Design one arm that fits all four corners of a folding toy quadcopter, left and right alike: 800,000 a year. Datum: hinge axis, x towards the rotor, z from the floor, mm. It turns on a 4.6 post between faces at z 15.15 and 23.55, through 132°. At each end its flank meets a fixed stop, 4.5 to the side of the hinge axis. A spring leaf with a 1.5 nose radius presses with 6 to 10 N at 114° from the open arm, on the side away from the fold; it must hold both end positions. The motor, 8.5×20, stands at x 25.7 from z 14.9; its plug, 5.2×3, must pass the hinge. The rotor shaft at x 38.5 runs in bushes 3.5×3, from z 15.2 and z 31.6. Its gear is 22.5 across, z 10 to 15. A cover closes the underside at z 9, with 1.4 screws at x 16.8 and 51.7. Blades pass above z 44. A hand may push 10 N at the rotor. Dry air cools the motor.

Motor, bushes and hinge all have vertical axes, so one ABS moulding can hold them true to each other. A single slide forms the pod's nose with its air slot.

The beam is 9 × 8.2 and open below, so that the leads can be laid in. Its round end has a bore with a keyhole beside it, through which the plug passes before the arm goes on its post. Two notches, mirrored about the arm's axis, let the same piece serve left and right. The wall beside the bore is 2.1, less at the notches, and that is where the 10 N push tells.

The pod has a radius of 13.1 and a 0.95 wall, which leaves over 0.8 round the gear, but only 0.34 at the outer screw's lug. Eight spokes carry the shaft's boss; its bush seats are 0.02 tight. The motor is pushed into a windowed tower, 11.2 across, whose six crush ribs are 0.09 tight.

CAD program (CadQuery, mm):

```python
"""Arm."""

import cadquery as cq
from math import acos, atan2, cos, hypot, radians, sin, tan

WALL = 1.0
DRAFT = 1.0
BORE_DRAFT = 0.6  # on ribs, bosses and in bores
ARM_LENGTH = 38.5  # fold axis to rotor
FOLD = 132
SMALL_BOSS_D = 3.2
SMALL_PILOT_D = 1.1
POST_D = 4.6
POST_Z = 17.2
PIVOT_PLAY = 0.2
KEYHOLE_X, KEYHOLE_W = 4.2, 3.4  # the motor's plug passes here before the arm goes on its post
DETENT_ANGLE = 180 + FOLD / 2  # the two notches lie mirrored, so that one arm serves all four corners
NOTCH_DEPTH, NOTCH_RAMP, NOTCH_LEAD = 0.85, 52, 1  # by its lead, the ramp presses the arm on its stop
LEAF_T = 0.3
LEAF_BEND_R = 1.2
BEAM_W, BEAM_LOW_Z, BEAM_HIGH_Z, ARM_WALL = 9, 15.2, 23.4, 1.0
POD_R, POD_END_X, POD_END_W, POD_WALL = 13.1, 20.4, 14.8, 0.95
POD_LOW_Z, POD_TOP_Z, POD_RIM_Z, COVER_T = 9, 26.8, 27.5, 1.0
COLLAR_X, COLLAR_W, COLLAR_Z = 19, 12, 24.3
BLEND = [(BEAM_LOW_Z, 16.2, 4.4, 5.8), (22.8, 16.4, 4.3, 5.6), (24.2, 19, 4.3, 4.6)]  # from beam to collar: z, x where it starts, half widths there and at the collar
GUARD_SLOT_Z, GUARD_SLOT_ANGLE = (18.8, 22), 114
SPOKES, SPOKE_Z = 8, 31.5
SHAFT_BOSS_D, SHAFT_BOSS_Z = 5.8, (15.3, 34.5)
TOWER_D, TOWER_Z, TOWER_WINDOW_Z, TOWER_WINDOW_W = 11.2, 38.6, 31.6, 3
TOWER_WINDOWS = (33, 99, 261, 327)
CRUSH_RIBS, CRUSH = (0, 66, 129, 180, 231, 294), 0.09
LEAD_START, LEAD_ANGLE, LEAD_SPAN = (0.4, 0.5), 155, 4.85  # each motor lead arches from the rear cap into a groove of the tower
CHANNEL = [(KEYHOLE_X - 0.2, 2), (4.5, 2), (7.5, 2.7), (19.6, 2.7), (21, 3.4), (22.4, 3.4)]  # x, half width: its walls bear a hand's push on the pod
COVER_SCREWS = (16.8, ARM_LENGTH + 13.2)  # x
EAR_Z = 10.2
EAR_D = 3.6
LUG_Z = 14.6
MODULE = 0.4
PINION_TEETH = 9
WHEEL_TEETH = 55
MOTOR_X = ARM_LENGTH - MODULE * (PINION_TEETH + WHEEL_TEETH) / 2
MOTOR_D = 8.5
MOTOR_L = 20
MOTOR_Z = 14.9
BUSH_BORE = 2.5
BUSH_D = 3.5
BUSH_L = 3
BUSH_PROUD = 0.1
BUSH_ZS = (SHAFT_BOSS_Z[0] - BUSH_PROUD, SHAFT_BOSS_Z[1] + BUSH_PROUD - BUSH_L)
BUSH_PRESS = 0.02  # in a straight seat: 0.6 % of strain in the boss


def lean(height, draft=DRAFT):
    return abs(height) * tan(radians(draft))


def inset(points, by):
    """An anticlockwise outline, moved inward."""
    moved = []
    for before, here, after in zip([points[-1], *points[:-1]], points, [*points[1:], points[0]]):
        a = (cq.Vector(*here) - cq.Vector(*before)).normalized()
        b = (cq.Vector(*after) - cq.Vector(*here)).normalized()
        k = by / (1 + a.dot(b))
        moved.append((here[0] - k * (a.y + b.y), here[1] + k * (a.x + b.x)))
    return moved


def about_x(half):
    """The whole outline from its +y half, given with x rising."""
    return [*[(x, -y) for x, y in half], *reversed(half)]


def oblong(x0, x1, y0, y1):
    (x0, x1), (y0, y1) = sorted((x0, x1)), sorted((y0, y1))
    return [(x0, y0), (x1, y0), (x1, y1), (x0, y1)]


def wire_at(points, z, radius=0):
    wire = cq.Wire.makePolygon([cq.Vector(x, y, z) for x, y in points], close=True)
    return wire.fillet2D(radius, wire.Vertices()) if radius else wire


def stack(*levels):
    """A faceted solid through outlines (z, points) or (z, points, corner radius)."""
    return cq.Solid.makeLoft([wire_at(points, z, *radius) for z, points, *radius in sorted(levels, key=lambda level: level[0])], True)


def prism(points, z0, z1, draft=BORE_DRAFT, radius=0):
    """An outline drawn from z0 to z1, narrowing by its draft."""
    by = lean(z1 - z0, draft)
    return stack((z0, points, radius), (z1, inset(points, by), radius and radius - by))


def peg(at, d, z0, z1, draft=BORE_DRAFT):
    """A round boss or core pin of diameter d at z0, narrowing towards z1."""
    plane = cq.Plane(origin=(*at, z0), xDir=(1, 0, 0), normal=(0, 0, 1 if z1 > z0 else -1))
    height = abs(z1 - z0)
    shape = cq.Solid.makeCone(d / 2, d / 2 - lean(height, draft), height) if draft else cq.Solid.makeCylinder(d / 2, height)
    return shape.moved(cq.Location(plane))


def pointed(at, d, z0, z1, point=0.3, draft=0):
    """A peg whose end has a lead-in; with a negative point, a hole whose mouth at z1 has one."""
    way = 1 if z1 > z0 else -1
    r = d / 2 - lean(z1 - z0, draft)
    profile = [(0, z0), (d / 2, z0), (r, z1 - way * abs(point)), (r - point, z1), (0, z1)]
    return cq.Workplane("XZ").polyline(profile).close().revolve(360, (0, 0, 0), (0, 1, 0)).val().moved(cq.Location((*at, 0)))


def polar(r, angle):
    return r * cos(radians(angle)), r * sin(radians(angle))


def turned(shape, angle, x=0, y=0):
    """A shape turned about z, then moved to x, y."""
    return shape.moved(cq.Location((x, y, 0), (0, 0, 1), angle))


def group(*shapes):
    return cq.Workplane().newObject(list(shapes))


LEAF_NOSE_R = LEAF_BEND_R + LEAF_T


def pod_wire(z, by=0):
    """The pod's outline, moved inward."""
    dx, dy = POD_END_X - ARM_LENGTH, POD_END_W / 2
    side = atan2(dy, dx) - acos(POD_R / hypot(dx, dy))
    r, x = POD_R - by, POD_END_X + by
    corner = (r - (x - ARM_LENGTH) * cos(side)) / sin(side)
    tx, ty = ARM_LENGTH + r * cos(side), r * sin(side)
    wire = (
        cq.Workplane("XY", origin=(0, 0, z))
        .moveTo(tx, ty)
        .lineTo(x, corner)
        .lineTo(x, -corner)
        .lineTo(tx, -ty)
        .threePointArc((ARM_LENGTH + r, 0), (tx, ty))
        .close()
        .val()
    )
    return wire.fillet2D(1.7 - by, sorted(wire.Vertices(), key=lambda v: v.X)[:2])


def pod(z0, z1, by0, by1):
    return cq.Solid.makeLoft([pod_wire(z0, by0), pod_wire(z1, by1)], True)


def pod_body(wall=0):
    top = POD_TOP_Z - ARM_WALL if wall else POD_RIM_Z
    return pod(POD_LOW_Z - bool(wall), top, wall, wall + lean(top - POD_LOW_Z, 0.75 if wall else BORE_DRAFT))


def guard_slot(reach=POD_R + 2):
    half = GUARD_SLOT_ANGLE / 2
    fan = [(0, 0), *[polar(reach * 1.2, a) for a in (-half, -half / 2, 0, half / 2, half)]]
    return prism(fan, *GUARD_SLOT_Z, 0).cut(peg((0, 0), 2 * POD_R - 4, 0, TOWER_Z, 0)).moved(cq.Location((ARM_LENGTH, 0, 0)))


def tower_windows():
    slot = prism(oblong(2.7, TOWER_D, -TOWER_WINDOW_W / 2, TOWER_WINDOW_W / 2), TOWER_WINDOW_Z, TOWER_Z + 1, -DRAFT)
    return [turned(slot, a, MOTOR_X) for a in TOWER_WINDOWS]


def at_lead(shape, side):
    """The shape's x runs along the arch of a motor lead."""
    return turned(shape, side * LEAD_ANGLE, MOTOR_X + LEAD_START[0], side * LEAD_START[1])


def motor_bore():
    """The seat of the motor, with its straight crush ribs, and the two grooves in which its leads come down from the rear cap."""
    motor, rear, mouth, r = (MOTOR_X, 0), MOTOR_Z + MOTOR_L, BEAM_HIGH_Z - ARM_WALL, (MOTOR_D - CRUSH) / 2
    rib = stack(*[(z, about_x([(x, w), (x + 1, w + 0.6)])) for z, x, w in ((mouth + 0.1, r + 0.4, 0.05), (mouth + 1.7, r, 0.05), (rear, r, 0.19))])
    groove = stack(*[(z, oblong(1, LEAD_SPAN + by, -w, w), 0.4) for z, by, w in ((BEAM_LOW_Z - 1, 0.8, 0.8), (rear + 0.8, 0.55, 0.55), (TOWER_Z - WALL, -1.3, 0.52))])
    return [peg(motor, MOTOR_D + 0.3, rear, mouth - 0.1, -BORE_DRAFT).cut(*[turned(rib, a, *motor) for a in CRUSH_RIBS]),
            peg(motor, MOTOR_D - 1.2, rear - 1, TOWER_Z - WALL, 10), *[at_lead(groove, side) for side in (1, -1)]]


def detent_notch():
    """A V on +x, rounded like the leaf's nose."""
    apex = BEAM_W / 2 - NOTCH_DEPTH + LEAF_NOSE_R * (1 - 1 / cos(radians(NOTCH_RAMP)))
    run, spread = polar(6, 90 - NOTCH_RAMP)
    return prism([(apex, 0), (apex + run, -spread), (apex + run, spread)], BEAM_LOW_Z, BEAM_HIGH_Z + 1, -BORE_DRAFT, LEAF_NOSE_R)


def cover_notches():
    """Where the cover's tail and its outer ear leave the pod, and the collar's face under the beam."""
    return [prism(oblong(COLLAR_X - 1.5, POD_END_X + 1.6, -BEAM_W / 2 - 0.02, BEAM_W / 2 + 0.02), BEAM_LOW_Z, POD_LOW_Z - 1, -BORE_DRAFT),
            prism(oblong(COVER_SCREWS[1] - 2, COVER_SCREWS[1] + 20, -EAR_D / 2 - 0.15, EAR_D / 2 + 0.15), POD_LOW_Z - 1, EAR_Z, 0),
            prism(oblong(COLLAR_X - 2, COLLAR_X + 0.1, -COLLAR_W / 2 - 1, COLLAR_W / 2 + 1), BEAM_LOW_Z, POD_LOW_Z - 1, -DRAFT)]


half, rotor, motor = BEAM_W / 2, (ARM_LENGTH, 0), (MOTOR_X, 0)
ceiling, rear = BEAM_HIGH_Z - ARM_WALL, MOTOR_Z + MOTOR_L

beam = (
    cq.Workplane("XY", origin=(0, 0, BEAM_LOW_Z))
    .moveTo(0, -half)
    .lineTo(POD_END_X + 0.6, -half)
    .lineTo(POD_END_X + 0.6, half)
    .lineTo(0, half)
    .threePointArc((-half, 0), (0, -half))
    .close()
    .extrude(BEAM_HIGH_Z - BEAM_LOW_Z, taper=BORE_DRAFT)
    .faces(">Z")
    .edges("not >X")
    .fillet(0.8)
)

rib = stack(*[(z, oblong(1.5, LEAD_SPAN + by, -w, w), 1.1) for z, by, w in ((COLLAR_Z - 0.5, 1.8, 1.8), (rear + 1.2, 1.62, 1.62), (TOWER_Z - 0.05, -0.5, 1.55))])
footing = peg(motor, TOWER_D, POD_TOP_Z - 0.5, COLLAR_Z - 0.5, -BORE_DRAFT).intersect(prism(oblong(0, POD_END_X + 0.8, -TOWER_D, TOWER_D), 0, TOWER_Z, 0))
tower = (
    cq.Workplane(obj=peg(motor, TOWER_D, POD_TOP_Z - 0.5, TOWER_Z))
    .edges(">Z")
    .fillet(2.7)
    .union(at_lead(rib, 1))
    .union(at_lead(rib, -1))
    .union(group(footing))  # its footing on the collar
)

spoke = (
    cq.Workplane("XZ")
    .polyline([(1.5, POD_TOP_Z - ARM_WALL), (POD_R - 0.8, POD_TOP_Z - ARM_WALL), (POD_R - 0.8, POD_RIM_Z - 0.5), (1.5, SPOKE_Z)])
    .close()
    .extrude(3, both=True)
    .intersect(prism(about_x([(0, 0.45), (POD_R, 2.1)]), POD_TOP_Z - ARM_WALL, SPOKE_Z + 1, DRAFT))
)

arm = (
    cq.Workplane(obj=pod_body())
    .union(group(beam.val(), prism(oblong(COLLAR_X, POD_END_X + 0.7, -COLLAR_W / 2, COLLAR_W / 2), POD_LOW_Z, COLLAR_Z, BORE_DRAFT, 0.7)))
    .union(stack(*[(z, about_x([(x, w0), (COLLAR_X + 0.4, w1)])) for z, x, w0, w1 in BLEND]))
    .union(peg((ARM_LENGTH + 0.6, 0), 2 * POD_R - 0.8, POD_RIM_Z - 1.1, POD_RIM_Z, 0))  # bead round the rim
    .union(group(peg((COVER_SCREWS[1], 0), SMALL_BOSS_D - 0.1, EAR_Z, LUG_Z, 0), prism(oblong(ARM_LENGTH + POD_R - 0.7, ARM_LENGTH + POD_R + 0.25, -0.7, 0.7), EAR_Z, GUARD_SLOT_Z[0])))  # outer lug and its rib
    .cut(group(pod_body(POD_WALL), pod(POD_TOP_Z, POD_RIM_Z + 1, 1.3, 1.2)))
    .union(prism(oblong(COVER_SCREWS[1] - SMALL_BOSS_D / 2, ARM_LENGTH + POD_R - 0.7, -0.8, 0.8), EAR_Z, POD_TOP_Z - 0.5, -BORE_DRAFT))  # the lug's inner wall
    .cut(group(guard_slot()))
)

# spoked top, with the shaft's boss through it
arm = (
    arm.cut(group(peg(rotor, 2 * POD_R - 3.2, POD_TOP_Z - 2, POD_RIM_Z, 0).cut(prism([(ARM_LENGTH, 0), (0, 15.9), (0, -15.9)], 0, TOWER_Z, 0))))
    .union(group(*[turned(spoke.val(), (i + 0.5) * 360 / SPOKES, *rotor) for i in range(SPOKES)]))
    .union(group(*[peg(rotor, SHAFT_BOSS_D, POD_TOP_Z - 0.5, z, DRAFT) for z in SHAFT_BOSS_Z]))
    .cut(group(*[peg(rotor, BUSH_BORE + 0.5, POD_TOP_Z - 2, z, -BORE_DRAFT) for z in SHAFT_BOSS_Z]))
    .cut(group(*[pointed(rotor, BUSH_D - BUSH_PRESS, floor, mouth, -0.3) for floor, mouth in zip((BUSH_ZS[0] + BUSH_L, BUSH_ZS[1]), SHAFT_BOSS_Z)]))
)

# motor tower
arm = (
    arm.union(group(tower.val(), peg(motor, TOWER_D, POD_TOP_Z - 0.5, ceiling), prism(oblong(POD_END_X + 0.6, MOTOR_X - 2.5, -4.9, 4.9), POD_TOP_Z - 0.5, ceiling)))
    .cut(group(*motor_bore(), *tower_windows(), peg(motor, 2, rear, TOWER_Z + 1, 0)))
)

# wire channel, eye with its keyhole, and detent notches
bore = POST_D + PIVOT_PLAY - 2 * lean(POST_Z - BEAM_LOW_Z, BORE_DRAFT)
arm = (
    arm.cut(prism(about_x(CHANNEL), BEAM_LOW_Z, ceiling))
    .cut(group(pointed((0, 0), bore, BEAM_LOW_Z + 0.3, BEAM_HIGH_Z, -0.3, -BORE_DRAFT), pointed((0, 0), bore, BEAM_LOW_Z + 0.31, BEAM_LOW_Z, -0.3)))
    .cut(prism(oblong(0, KEYHOLE_X, -KEYHOLE_W / 2, KEYHOLE_W / 2), BEAM_LOW_Z, BEAM_HIGH_Z, -BORE_DRAFT))
    .cut(group(*[turned(detent_notch(), s * (DETENT_ANGLE + NOTCH_LEAD)) for s in (1, -1)]))
)

# seats of the cover and its screws
arm = (
    arm.union(peg((COVER_SCREWS[0], 0), SMALL_BOSS_D, BEAM_LOW_Z + COVER_T, ceiling + 0.5, -BORE_DRAFT))
    .cut(group(*cover_notches()))
    .cut(group(*[pointed((x, 0), SMALL_PILOT_D - 0.05, floor, mouth, -0.2, -BORE_DRAFT) for x, floor, mouth in zip(COVER_SCREWS, (BEAM_LOW_Z + 5.5, LUG_Z - 0.8), (BEAM_LOW_Z + COVER_T, EAR_Z))]))
)

result = arm
```
